Rear half of a 0.7 kg robot's torso, 30,000 a year. Datum: waist axis at the pelvis top; y back, z up.
- Meets the front half at y = 0: 65 mm wide, 77 at the foot, 71 high.
- Neck and waist collar are 23 mm across. A trim panel sits on the nape. Side grilles reach y = 16, from z = 12 to 63.
- Inner frame: four 3.9 mm bosses ending at y = 16, at x = ±24, z = 9.7 and 58.5.
- A heat plate's rear face is at y = 17.6. It and the backpack outside are screwed at x = ±24.4, z = 22 and 50; the backpack's seats are at y = 31.
- Two pelvis tabs, z = 2.25 to 3.5 and out to radius 13.6, hold the floor down. They end 54° either side of straight back. The waist, driven by 0.3 N m, must stop at 45°.
- Two 19 x 8 mm antennas stand inside the backpack. Their leads and the battery's pass through.
- The robot may be lifted by its backpack: 7 N.

This shell is both skin and bracket, so one PC-ABS moulding with 1.6 mm walls carries everything. Four screw tubes end in collars that slip over the frame's bosses and so locate the shell. Their heads lie under the backpack.

At the backpack's four points a boss stands on each face of the wall: inward to the heat plate, outward to y = 31. A lift puts 7 / 4 = 1.8 N across each. The weight hangs about 31 mm ahead of the seats, which adds a pull of 7 x 31 / 28 / 2 = 4 N on each upper one.

The floor slides under the pelvis tabs with 0.25 mm of play at y = 0. It rises toward the back by its 0.6° draft, so at full turn, where a tab's end reaches y = 13.4, the play is 0.25 - 13.4 x tan 0.6° = 0.11 mm. A 4 mm wide lug on it points straight back and meets a tab after about 45°. At a drive's 0.3 N m the lug takes about 0.3 / 0.0127 = 24 N.

Two thin fins at x = ±25.7 hold the antennas clear of the torso. Three windows pass the leads: one of 18 x 8 mm low down, and one beside each fin. A recess in the nape takes a trim panel.

The model, in CadQuery:

```python
"""Torso rear shell. One window passes the leads from the battery's board in the backpack, and two more those of the antennas."""

import math
import cadquery as cq

WALL = 1.6
RIB = 1.1
DRAFT, GAP, SEAT_PLAY, BOND = 0.6, 0.4, 0.1, 0.04  # draft; room between moving shells; play of a collar on its boss; bond line
PILOT_D = 1.6
CLEAR_D = 2.3
BOSS_D = 3.9
WELL_D = 4.3
WELL_TUBE = 6.4
BOARD_THICK = 1.0


def sin(angle):
    return math.sin(math.radians(angle))


def cos(angle):
    return math.cos(math.radians(angle))


def tan(angle):
    return math.tan(math.radians(angle))


def posts(spots, d, start, end, draft=0.0):
    """Round posts along y at spots (x, z), d across at their start, that narrow by their draft toward their end."""
    height, way = abs(end - start), cq.Vector(0, math.copysign(1, end - start), 0)
    solids = []
    for x, z in spots:
        base = cq.Vector(x, start, z)
        if draft:
            solids.append(cq.Solid.makeCone(d / 2, d / 2 - height * tan(draft), height, base, way))
        else:
            solids.append(cq.Solid.makeCylinder(d / 2, height, base, way))
    return cq.Workplane(obj=cq.Compound.makeCompound(solids))


def bar(width, height, start, end, at):
    """A rectangular bar along y, centred at (x, z), that widens by its draft from start to end."""
    growth = 2 * abs(end - start) * tan(DRAFT)
    return (
        cq.Workplane("XZ", origin=(at[0], start, at[1]))
        .rect(width, height)
        .workplane(offset=start - end)
        .rect(width + growth, height + growth)
        .loft(ruled=True)
    )


def trapezoid(low, high, grow=0.0):
    """The corners of a symmetric outline from low to high, each (half width, height), with every side moved out by grow."""
    (x0, z0), (x1, z1) = low, high
    slope = (x1 - x0) / (z1 - z0)
    out = grow * math.hypot(1, slope)
    x0, x1 = x0 - slope * grow + out, x1 + slope * grow + out
    return [(x0, z0 - grow), (x1, z1 + grow), (-x1, z1 + grow), (-x0, z0 - grow)]


def both(*spots):
    return [(side * x, *rest) for x, *rest in spots for side in (1, -1)]


def pilots(spots, root, tip, depth=5.8):
    return posts(spots, PILOT_D + depth * tan(DRAFT), tip, tip + math.copysign(depth, root - tip), DRAFT)


def spaced(points, count):
    """count points at even steps along a run of points, each a list whose first three numbers give its place."""
    run = [0]
    for a, b in zip(points, points[1:]):
        run.append(run[-1] + math.dist(a[:3], b[:3]))
    found = []
    for k in range(count):
        s = run[-1] * k / (count - 1)
        i = min(sum(r <= s for r in run), len(run) - 1)
        share = (s - run[i - 1]) / (run[i] - run[i - 1])
        found.append([a + (b - a) * share for a, b in zip(points[i - 1], points[i])])
    return found


def half_round(fullness, count):
    """Half of a unit outline from +x to -x; a fullness of 2 is a circle, 6 nearly a square."""
    rays = [(cos(a), sin(a)) for a in range(181)]
    return spaced([[x / (size := (abs(x) ** fullness + abs(y) ** fullness) ** (1 / fullness)), y / size, 0] for x, y in rays], count)


def skin(rows, inside=0.0):
    """The rear half of a smooth solid along z, guided by rows (z, half width, rear, fullness), with its surface moved in by inside.
    It narrows by its draft toward the rear."""
    levels, steps, past = 26, 25, 0.6
    for _ in range(4):
        rows = [rows[0], *([a + (b - a) * t for a, b in zip(p, q)] for p, q in zip(rows, rows[1:]) for t in (0.25, 0.75)), rows[-1]]
    rings = []
    for z, half, rear, fullness in rows[:-1:2] + rows[-1:]:
        arc = half_round(round(fullness, 2), steps)
        rings.append([cq.Vector(half * u, (rear + past) * v - past, z) for u, v, _ in arc])
    low, high, meridians = rows[0][0] + inside, rows[-1][0] - inside, []
    for j in range(steps):
        before, after = max(j - 1, 0), min(j + 1, steps - 1)
        line = []
        for i, ring in enumerate(rings):
            outward = (ring[after] - ring[before]).cross(rings[min(i + 1, len(rings) - 1)][j] - rings[max(i - 1, 0)][j]).normalized()
            line.append(list((ring[j] - outward * inside).toTuple()))
        first = max([0, *(i for i, p in enumerate(line) if p[2] <= low)])
        last = min([len(line) - 1, *(i for i, p in enumerate(line) if p[2] >= high)])
        line = line[first:last + 1]
        for end, near, level in ((0, 1, low), (-1, -2, high)):
            share = min((level - line[near][2]) / (line[end][2] - line[near][2]), 1)
            line[end] = [*(b + (a - b) * max(share, 0.01) for a, b in zip(line[end][:2], line[near][:2])), level]
        meridians.append(spaced(line, levels))
    middle, height, width = (rows[0][0] + rows[-1][0]) / 2, (rows[-1][0] - rows[0][0]) / 2 - inside, max(r[1] for r in rows)
    wires = []
    for ring in zip(*meridians):
        ring = [(x, -past if k in (0, steps - 1) else y, z) for k, (x, y, z) in enumerate(ring)]
        ring = [cq.Vector(x * (1 - y * tan(DRAFT) / width), y, z - y * tan(DRAFT) * ((z - middle) / height) ** 9) for x, y, z in ring]
        wires.append(cq.Wire.assembleEdges([cq.Edge.makeSpline(ring, parameters=list(range(steps))), cq.Edge.makeLine(ring[-1], ring[0])]))
    front = cq.Workplane().box(400, 5, 400).translate((0, -2.5, 0))
    return cq.Workplane(obj=cq.Solid.makeLoft(wires)).cut(front)


NECK_D = 23
TORSO = ((GAP, 38.4, 23.5, 3.3), (4.8, 38.4, 23.5, 3.3), (7, 35, 23.7, 3.9), (10, 32.5, 24, 4.6), (18, 32.4, 24, 4.6), (36, 32.4, 24, 4.6), (50, 32.4, 24, 4.5), (58, 32.4, 23.3, 4.3),
         (64.5, 32.3, 22.5, 4.2), (68.6, 29, 20.5, 3.8), (70.7, 21.5, 17, 3.2), (71.4, 11, 10, 2.5))
PANEL, PANEL_THICK = ((19.8, 65.4), (21.3, 76)), 1.2  # on the nape
GRILLE = ((15.8, 12), (15.95, 63.3))
COLLAR_D, COLLAR_PLAY = NECK_D, 0.2
TAB_Z = (2.25, 3.5)
WAIST_LUG_HALF = 2
MAIN_BOARD_Y = 11.5
REAR_SCREWS, REAR_BOSS_Y = both((24, 9.7), (24, 58.5)), 16
PACK_SCREWS, PACK_BOSS_Y = both((24.4, 22), (24.4, 50)), 31
PROCESSOR_THICK = 2.8
THERMAL_PAD_THICK = 2.0
SPREADER_THICK = 0.8
SPREADER_Y = MAIN_BOARD_Y + BOARD_THICK + PROCESSOR_THICK + 0.75 * THERMAL_PAD_THICK + SPREADER_THICK  # it squeezes the pad by a quarter
MAIN_SOCKETS = {"right antenna": (24.2, 38.5)}
ANTENNA_FIN_X, ANTENNA_FIN_Y, ANTENNA_FIN_Z = 25.7, 34, (26, 46)  # the antennas stick to two fins of the rear shell, inside the backpack


def panel_region(grow, draft=0.0):
    start, end = -1, 35
    return (
        cq.Workplane("XZ", origin=(0, start, 0))
        .polyline(trapezoid(*PANEL, grow)).close()
        .workplane(offset=start - end)
        .polyline(trapezoid(*PANEL, grow + (end - start) * tan(draft))).close()
        .loft(ruled=True)
    )


def window(x0, x1, z0, z1, radius):
    return (
        cq.Workplane()
        .box(x1 - x0, 13.5, z1 - z0)
        .edges("|Y").fillet(radius)
        .translate(((x0 + x1) / 2, 16.5 + 13.5 / 2, (z0 + z1) / 2))
    )


lining = skin(TORSO, WALL / 2)

# the skin, and the seat of the panel
shell = skin(TORSO).cut(skin(TORSO, WALL))
shell = shell.union(lining.intersect(panel_region(1.3, DRAFT)).cut(skin(TORSO, PANEL_THICK + 1.3)))
shell = shell.cut(panel_region(0.1).cut(skin(TORSO, PANEL_THICK + BOND)))

# the openings for the grilles, the waist's bearing, and the neck's opening
grille = (
    cq.Workplane("YZ", origin=(26, 0, 0))
    .polyline(trapezoid(*GRILLE, 0.1)).close()
    .extrude(14)
    .edges("|X").edges("<Z").fillet(8 + 0.1)
    .edges("|X").edges(">Z").fillet(14 + 0.1)
)
shell = shell.cut(grille).cut(grille.mirror("YZ"))
shell = shell.cut(cq.Workplane(origin=(0, 0, -1)).circle((COLLAR_D + COLLAR_PLAY) / 2).extrude(5))
shell = shell.cut(cq.Workplane(origin=(0, 0, 64)).circle((NECK_D + GAP) / 2).extrude(11))

# bosses and the waist's lug, inside
lug = bar(2 * WAIST_LUG_HALF, TAB_Z[1] - 1.5, COLLAR_D / 2 + 0.3, 30, (0, (1.5 + TAB_Z[1]) / 2))
shell = shell.union(posts(REAR_SCREWS, WELL_TUBE, REAR_BOSS_Y, 30, -DRAFT).intersect(lining))
shell = shell.union(posts(PACK_SCREWS, BOSS_D, SPREADER_Y, 30, -DRAFT).intersect(lining))
shell = shell.union(lug.intersect(lining))

# bosses for the backpack, outside
shell = shell.union(posts(PACK_SCREWS, BOSS_D, PACK_BOSS_Y, 15, -DRAFT).cut(lining))

# Rims on the tips of screw tubes. Each takes the boss that it meets, and so sets one shell on the other.
collars = posts(REAR_SCREWS, WELL_TUBE, REAR_BOSS_Y, REAR_BOSS_Y - 1, DRAFT)
shell = shell.union(collars.cut(posts(REAR_SCREWS, BOSS_D + SEAT_PLAY, REAR_BOSS_Y, REAR_BOSS_Y - 1, -8)))

# the antennas' fins
for side in (1, -1):
    fin = bar(RIB, ANTENNA_FIN_Z[1] - ANTENNA_FIN_Z[0], ANTENNA_FIN_Y, 15, (side * ANTENNA_FIN_X, sum(ANTENNA_FIN_Z) / 2))
    shell = shell.union(fin.cut(lining))

# counterbores from outside down to the heads' seat, and the clearance holes from there to the end
shell = shell.cut(posts(REAR_SCREWS, WELL_D, REAR_BOSS_Y + 1.4, 30, -DRAFT))
shell = shell.cut(posts(REAR_SCREWS, CLEAR_D, REAR_BOSS_Y + 1.4, REAR_BOSS_Y))
shell = shell.cut(pilots(PACK_SCREWS, 30, SPREADER_Y)).cut(pilots(PACK_SCREWS, 15, PACK_BOSS_Y))

# windows for the leads
x, z = MAIN_SOCKETS["right antenna"]
antenna_window = window(x - 3.4, x + 0.7, z - 4.5, z + 4.5, 1.5)
shell = shell.cut(window(-15, 3, 5.5, 13.5, 2)).cut(antenna_window).cut(antenna_window.mirror("YZ"))

result = shell
```
